- Encloses the two spars and the motor pod at a drone's tail. It carries no thrust.
- Datum: the pod's upright axis, at mid height.
- Spars: 25 mm round, level, starting 23.3 mm left and right of the axis and spreading forward by 17° each.
- The hull's rear face stands 264 mm ahead. From 9.2 mm above the datum upward, the hull overhangs to within 203 mm of the axis.
- Under thrust the cover's front edge moves about 0.3 mm against the hull. They must not touch.
- Two motors, bells 87 mm across, from 35 to 62 mm above and below. Blades pass over the pod's rims at 64 mm.
- A lamp faces aft, with a spigot of 64.7 × 26.7 mm.
- Three phase leads and a signal lead follow each spar, and the lamp's two thin leads the right one.
- Rain must drain. Annual quantity 50.

Two spreading legs that run into a round pod have no single direction in which a mould would open, and fifty a year would not pay for a split one. So it is one nylon powder print in PA12, 1 mm thick and painted.

Each leg is 58 mm wide and 49 mm high at the hull, where it passes under the overhang, and 40 × 41 mm at the pod. A hollow section, 43 mm high, closes the crotch between them.

The cover hangs on the spars by two 2 mm ribs a leg, 70 and 190 mm along the spars from their start beside the axis. Their bores are 25.2 mm, which leaves room for adhesive, and beside each bore is an opening for the leads.

It keeps 0.8 mm to the hull, both at the front edge and under the overhang. That is more than twice the movement expected.

The pod is 122 mm high and open at both ends, so water drains from it and air reaches the motors. The legs' floors fall toward the hull, and the ribs alone would dam them: up to 17 mm of water, about 60 ml a leg, would stand behind the front rib. So each leg has a 6 mm hole through its floor just behind each rib, near the inner flank, where the floor is lowest. Ahead of the front rib, water leaves by the gap at the hull. A slot of 65 × 27 mm takes the lamp.

The model, in CadQuery:

```python
"""Fork. The brief's datum lies at (0, -594, 358.8); x runs to the right, y forward and z up."""

import math
import cadquery as cq

POD_Z, TAIL_Y = 402, -594
SWEEP = 17  # of the spars from y
SPAR_D = 25
SPAR_FIT = 0.2
CLAMP_H = 21
CLAMP_BOLT = 16.5
BOLT_R = CLAMP_BOLT * math.sqrt(2)  # the four bolts of a pod
DECK_T = 1.2
DECK_Z = POD_Z - CLAMP_H  # top of the main deck
TAIL_Z = DECK_Z - DECK_T - CLAMP_H
FLEX_GAP = 0.8
FAIRING_WALL = 1  # skin of the cover
BELT = 368
TOP = 523
FORK_Y = -330
WATERLINE = [(0, -391), (62, -386), (113, -363), (146, -324), (182, -240), (207, -100), (216, 0), (219, 110), (213, 240), (191, 315), (135, 415)]
EDGE_R = 7
POD_HALF = 61
BARREL = [(48.5, -POD_HALF), (51, 8), (46.5, POD_HALF)]
POD_SLOT = (65, 27)
FORK_TOP, KNEE, FORK_END = 379, (-320, 317), (TAIL_Y, 338)
FORK_OUTER, FORK_INNER = (142, 46), (84, 6)  # at the hull and at the pod
FORK_RIBS = (70, 190)  # along the spars
FORK_DRAIN = (6, 5, 10)  # holes in the legs' floors: diameter, and how far behind each rib's middle and inboard of the spar


def inset(points, by):
    """An anticlockwise polygon with every side moved inward."""
    out = []
    for a, b, c in zip(points[-1:] + points, points, points[1:] + points[:1]):
        u, v = (cq.Vector(*b) - cq.Vector(*a)).normalized(), (cq.Vector(*c) - cq.Vector(*b)).normalized()
        k = by / (1 + u.dot(v))
        out.append((b[0] - (u.y + v.y) * k, b[1] + (u.x + v.x) * k))
    return out


def block(x0, x1, y0, y1, z0, z1, plane="XY"):
    return cq.Workplane(plane).transformed(offset=(x0, y0, z0)).box(x1 - x0, y1 - y0, z1 - z0, centered=False)


TAIL_SPARS = {
    s: cq.Plane(
        origin=(s * BOLT_R, TAIL_Y, TAIL_Z),
        xDir=(s * math.sin(math.radians(SWEEP)), math.cos(math.radians(SWEEP)), 0),
        normal=(0, 0, 1),
    )
    for s in (1, -1)
}


def plumb_hull(wall, z0, z1):
    """The hull's outline below the belt, from z0 to z1."""
    points = [cq.Vector(-x, y) for x, y in WATERLINE[:0:-1]] + [cq.Vector(x, y) for x, y in WATERLINE]
    knots = [0.0]
    for a, b in zip(points, points[1:]):
        knots.append(knots[-1] + (b - a).Length)
    plan = cq.Edge.makeSpline(points, parameters=knots)
    tangents = [plan.tangentAt(k, mode="parameter") for k in knots]
    ring = [(p.x - t.y * wall, p.y + t.x * wall) for p, t in zip(points, tangents)]
    return cq.Workplane("XY", origin=(0, 0, z0)).spline(ring, parameters=knots).close().extrude(z1 - z0)


def barrel(wall):
    """A pod; its room is open at both ends."""
    side = [(r - wall, z) for r, z in BARREL]
    end = POD_HALF + (1 if wall else 0)
    profile = cq.Workplane("XZ").moveTo(*side[0]).threePointArc(side[1], side[2])
    if wall:
        profile = profile.lineTo(side[2][0], end)
    profile = profile.lineTo(0, end).lineTo(0, -end)
    if wall:
        profile = profile.lineTo(side[0][0], -end)
    return profile.close().revolve(360, (0, 0), (0, 1))


def fork_section(y, wall):
    """One leg of the fork in the plane at y: upright flanks, bevelled above and below."""
    t = (y - FORK_Y) / (TAIL_Y - FORK_Y)
    outer, inner = (a + (b - a) * t for a, b in (FORK_OUTER, FORK_INNER))
    low = KNEE[1] + (FORK_END[1] - KNEE[1]) * (y - KNEE[0]) / (FORK_END[0] - KNEE[0])
    corners = [(inner, low), (outer - 4, low), (outer, low + 8), (outer, BELT + 1), (outer - 7, FORK_TOP), (inner, FORK_TOP)]
    wire = cq.Wire.makePolygon([cq.Vector(x, y, z) for x, z in inset(corners, wall * 1.05)], close=True)
    return wire.fillet2D(4 - wall, wire.Vertices())


def fork_body(wall):
    """Both legs, the crotch between them and the tail pod."""
    front = FORK_Y - FLEX_GAP + (1 if wall else 0)
    leg = cq.Workplane(obj=cq.Solid.makeLoft([fork_section(y, wall) for y in (front, TAIL_Y)]))
    pod = barrel(wall).rotate((0, 0, 0), (0, 0, 1), 225).translate((0, TAIL_Y, TAIL_Z))  # seam clear of the legs
    body = leg.union(leg.mirror("YZ")).union(pod)
    if not wall:
        # the edges where the legs run into the pod
        body = body.faces("%REVOLUTION").edges("%BSPLINE").fillet(EDGE_R)
    crotch = plumb_hull(wall, KNEE[1] + 7 + wall, BELT - FLEX_GAP - wall).intersect(block(-100, 100, -420, front, 0, TOP))
    return body.union(crotch)


room = fork_body(FAIRING_WALL)
for s in (1, -1):
    for u in FORK_RIBS:
        room = room.cut(block(u - 1, u + 1, -34 * (1 + (s > 0) * 0.3), 34 * (1 + (s < 0) * 0.3), -50, 50, TAIL_SPARS[s]))

fork = fork_body(0).cut(room)
fork = fork.cut(plumb_hull(-1.3, BELT - FLEX_GAP, 400))  # room for the hull's overhang
for s in (1, -1):
    spar = cq.Workplane(TAIL_SPARS[s])
    fork = fork.cut(
        spar.transformed(rotate=(0, 90, 0), offset=(FORK_RIBS[0] - 3, 0, 0)).circle((SPAR_D + SPAR_FIT) / 2).extrude(250)
    )
    for u, reach in zip(FORK_RIBS, (24, 29.5)):
        fork = fork.cut(block(u - 2, u + 2, *sorted((-s * 14.5, -s * reach)), -17, 11, TAIL_SPARS[s]))
        drain = cq.Workplane(TAIL_SPARS[s]).transformed(offset=(u - FORK_DRAIN[1], s * FORK_DRAIN[2], -50))
        fork = fork.cut(drain.circle(FORK_DRAIN[0] / 2).extrude(30))  # ends below the spar
fork = fork.cut(cq.Workplane("XZ", origin=(0, TAIL_Y - 40, TAIL_Z)).slot2D(*POD_SLOT, 90).extrude(20))

result = fork
```
